Design the short wall of a hinged wooden box; 400 are needed a year. Heights are from its lower edge.

- It joins two maple walls, 9 mm thick, 66 mm high and with horizontal grain. Their inner faces are 182 mm apart.
- Each of those has five fingers at its end, 6.5 mm high and 6.5 mm long, centred at 3.25 mm and every 13.22 mm above. Their tips stop 2.5 mm behind this wall's outer face.
- An angle strip, 7 x 7 mm outside and 2.5 mm thick, is let in flush at each outer corner and hides the joint.
- A base board is held from below by one 2.5 x 20 wood screw at mid-length, which enters 10.7 mm.
- A push on the open lid puts 24 N on the top of a rear corner.
- The outer face is varnished in a cherry tint and must show no joint. Felt covers the inner face up to 62 mm.
- The joint must survive yearly changes of humidity.

The wall is maple with its grain horizontal like its neighbours', so all four swell together and the glue isn't sheared. It is 9 mm thick: 6.5 mm for the neighbours' fingers and 2.5 mm for the strip.

Five fingers at each end fill the neighbours' gaps, the top one level with the rim. Each corner gets nine glue faces of 6.5 x 6.5 mm, 380 mm² in all, so 24 N is a trifle.

The notches are routed from the inside, 6.7 mm deep. They break into the strip's rebate, which is 2.5 mm deep and 4.5 mm long, and so free the fingers. Beyond the rebate a 2.3 mm skin stays and hides the joint from the varnished side. A round cutter can't leave square roots, so each has a 2.6 mm relief. The highest ends 59.5 mm up, under the felt.

A pilot 1.8 mm wide and 12 mm deep in the lower edge takes the base screw.

CAD program (CadQuery, mm):

```python
"""End wall."""

import cadquery as cq

BODY_W = 200
WALL_H = 66
POST_FACE = 7
WALL_T = 9
FINGERS, FINGER_W, RELIEF_D = 10, 6.5, 2.6  # finger joints tie wall to wall, so all four swell and shrink alike
POST_T = 2.5
FIT = 0.2
BASE_PILOT_D = 1.8
BASE_PILOT_DEPTH = 12
INNER_W = BODY_W - 2 * WALL_T
FINGER_L, FINGER_PITCH = WALL_T - POST_T, (WALL_H - FINGER_W) / (FINGERS - 1)
NOTCH_DEPTH = FINGER_L + FIT
POST_LAP = POST_FACE - POST_T
FINGER_ZS = [FINGER_W / 2 + n * FINGER_PITCH for n in range(FINGERS)]
END_FINGER_ZS = FINGER_ZS[1::2]
END_SCREW_XS = [0]
inner_length = INNER_W
finger_zs = END_FINGER_ZS
screw_xs = END_SCREW_XS

length = inner_length + 2 * FINGER_L
post_laps = (
    cq.Workplane("XY", origin=(0, POST_T / 2, 0))
    .rarray(length - POST_LAP, 1, 2, 1)
    .rect(POST_LAP, POST_T)
    .extrude(WALL_H)
)
wall = cq.Workplane("XY").box(length, WALL_T, WALL_H, centered=(True, False, False)).cut(post_laps)

# Notches from the inner face leave the fingers, with a round relief in each corner at their roots
root, tip = inner_length / 2, length / 2
notches = cq.Workplane("XZ", origin=(0, WALL_T, 0))
bottom = 0
for z in finger_zs:
    top = z - FINGER_W / 2
    notches = notches.moveTo(tip, bottom).lineTo(root, bottom)
    if bottom > 0:  # the lowest notch is open at the wall's bottom edge
        notches = notches.threePointArc(
            (root - RELIEF_D / 2, bottom + RELIEF_D / 2), (root, bottom + RELIEF_D)
        )
    notches = (
        notches.lineTo(root, top - RELIEF_D)
        .threePointArc((root - RELIEF_D / 2, top - RELIEF_D / 2), (root, top))
        .lineTo(tip, top)
        .close()
    )
    bottom = z + FINGER_W / 2
notches = notches.extrude(NOTCH_DEPTH)
wall = wall.cut(notches).cut(notches.mirror("YZ"))

pilots = (
    cq.Workplane("XY")
    .pushPoints([(x, WALL_T / 2) for x in screw_xs])
    .circle(BASE_PILOT_D / 2)
    .extrude(BASE_PILOT_DEPTH)
)
result = wall.cut(pilots)
```
